A removable deck panel covers three service hatches of a carrier and bears its rear crate.

- Datum: x forward from the middle axle, y from the centreline.
- Hatches, all y ±325: x −635 to −495, −460 to −165, −135 to 5.
- Neighbours that stand above the deck: cross bar at x 29.5; beam at x −658; side kerbs at y ±480, forward of x −570; hoop seats behind x −603, from y ±355 outward; corner boxes with a 45° face from (−572, ±466) to (−606, ±432).
- Seal below: 3 mm foam under the whole panel except the hatches, squeezed to 2 mm by spacers under M5 screws. It pushes back with 80 kPa and wants an even squeeze.
- Load: a 200 kg crate, 480 × 850 mm, lifted in over the kerbs and pushed into place.
- Rain and hose water. 100 a year.

Two loads shape this panel: the crate from above and the foam from below.

It is laser-cut from 4 mm 5052-H32. The crate presses with 4.8 kPa, and over the largest opening, 295 mm across, that gives 0.63 × 0.0048 × 295² / 4² = 16 MPa. A corner that comes down first, over a kerb, is harder: half the weight, 981 N on a spot 20 mm across in the middle of that opening, gives 3 × 981 / (2π × 4²) × (1.33 × ln(2 × 295 / (π × 10)) + 0.97) = 143 MPa, against a yield of about 190.

The foam's 80 kPa tries the plate's stiffness, so the screws stand close: 40 of them, at most 136 mm apart. The 20 in a ring just outside the hatches would hold the squeeze along the ring, but not away from it. Each side reaches 138 mm past the ring, and the full push would lift its edge by 0.08 × 138⁴ / (8 × 70 000 × 4³ / 12) = 9.7 mm, so it would rise until the foam's 1 mm of squeeze is gone. The strips between the hatches, up to 180 mm from a ring screw, would go nearly slack too.

So six more screws stand along each side, 116 mm apart at y ±435, and four along each strip, 136 mm apart. On the sides the full push then bows the plate by 0.08 × 95² × (5 × 95² − 12 × 43²) / (384 × 70 000 × 4³ / 12) = 0.12 mm across, and along the row by 0.08 × 116⁴ / (384 × 70 000 × 4³ / 12) = 0.10 mm, or 0.21 mm in the end bays. That is 0.33 mm at worst and leaves about 0.7 mm of the squeeze. On the strips it is about 0.08 × 136⁴ / (384 × 70 000 × 4³ / 12) = 0.2 mm.

Each screw needs an M5 thread and a spacer on the deck, and a hole in the foam. The new ones miss the bulkheads, outriggers and stop brackets welded under the deck, but those at x −158 leave only 3 mm between thread and bulkhead. The hull's designer is asked to stop that bulkhead's top seam 20 mm short of each of these threads. Only 2 to 4 mm of foam parts the strips' spacers from a hatch, so those eight screws get a non-setting sealant under their heads, renewed whenever the panel has been off.

All 40 heads are countersunk, so that a crate slides over them. The 90° sinks are 2.85 mm deep, which leaves 1.15 mm of straight hole in the 4 mm plate.

The outline keeps 2 mm from kerbs, bar, beam and hoop seats. It is 956 mm wide, cuts in at 45° past the corner boxes, and narrows to 706 mm between the seats. This way it lifts out without removing any of them.

The model, in FreeCAD:

```python
"""Rear panel. The origin is the middle of its underside, at x -314.25 from the middle axle."""

import FreeCAD as App
import Part
from FreeCAD import Vector

SIDES = (-1, 1)  # right, left
DECK_Y = 520
EDGE_X = -570
KERB = 40
KERB_Y = DECK_Y - KERB
MID_X = 47  # cross bar, drone post and middle rail post
CROSS_BAR_W = 35
BEAM_X = -698
BEAM_W = 80
PANEL_T = 4
PANEL_Y, NECK_Y = KERB_Y - 2, 353
PANEL_X = (BEAM_X + BEAM_W / 2 + 2, MID_X - CROSS_BAR_W / 2 - 2)
SCREW_LINE_Y = 340
END_ROW = [SCREW_LINE_Y * k / 5 for k in range(-5, 6, 2)]
# close round the hatches, with more between them and along the sides, where the ring doesn't hold the foam's squeeze
SUNK_SCREWS = (
    [(x, y) for x in (-645, 16) for y in END_ROW]
    + [(-513 + 132 * k, s * SCREW_LINE_Y) for k in range(4) for s in SIDES]
    + [(x, y) for x in (-486, -158) for y in END_ROW[1:-1]]  # beside the bulkheads
    + [(-568 + 116 * k, s * 435) for k in range(6) for s in SIDES]  # between the outriggers
)
HOOP_X = 657
BRACE_OUT = 88
SEAT_L = 196
SEAT_START = HOOP_X + BRACE_OUT / 2 - SEAT_L / 2
CLEAR = 5.5  # ISO 273 clearance hole, M5
SUNK_HEAD = 11.2  # ISO 10642 M5


def moved(corners, dx, dy):
    return [(c[0] + dx, c[1] + dy, *c[2:]) for c in corners]


def both_sides(corners):
    """The half of an outline at +y, and its mirror image."""
    return [*corners, *[(c[0], -c[1], *c[2:]) for c in corners[::-1]]]


def prism(corners, height, radius):
    """An upright prism. The corners that have a third number are rounded to the radius."""
    points = [Vector(c[0], c[1], 0) for c in corners]
    solid = Part.Face(Part.makePolygon(points + points[:1])).extrude(Vector(0, 0, height))
    rounded = [Vector(c[0], c[1], height / 2) for c in corners if len(c) > 2]
    edges = [e for e in solid.Edges if any(e.CenterOfMass.isEqual(p, 0.01) for p in rounded)]
    return solid.makeFillet(radius, edges)


panel_middle = sum(PANEL_X) / 2
x0, x1 = PANEL_X
notch = SEAT_START - 2
corner_r = 3
half = [
    (x1, PANEL_Y, corner_r),
    (EDGE_X + 2, PANEL_Y, corner_r),
    (EDGE_X + 2, PANEL_Y - 16),
    (-notch, PANEL_Y - 16 - notch - EDGE_X - 2),
    (-notch, NECK_Y, corner_r),
    (x0, NECK_Y, corner_r),
]
panel = prism(moved(both_sides(half), -panel_middle, 0), PANEL_T, corner_r)

# countersunk screw hole, turned about z
sink = (SUNK_HEAD - CLEAR) / 2
profile = Part.makePolygon([
    Vector(0, 0, 0),
    Vector(CLEAR / 2, 0, 0),
    Vector(CLEAR / 2, 0, PANEL_T - sink),
    Vector(SUNK_HEAD / 2, 0, PANEL_T),
    Vector(0, 0, PANEL_T),
    Vector(0, 0, 0),
])
screw_hole = Part.Face(profile).revolve(Vector(0, 0, 0), Vector(0, 0, 1), 360)

screws = moved(SUNK_SCREWS, -panel_middle, 0)
result = panel.cut([screw_hole.translated(Vector(x, y, 0)) for x, y in screws])
Part.show(result)
```
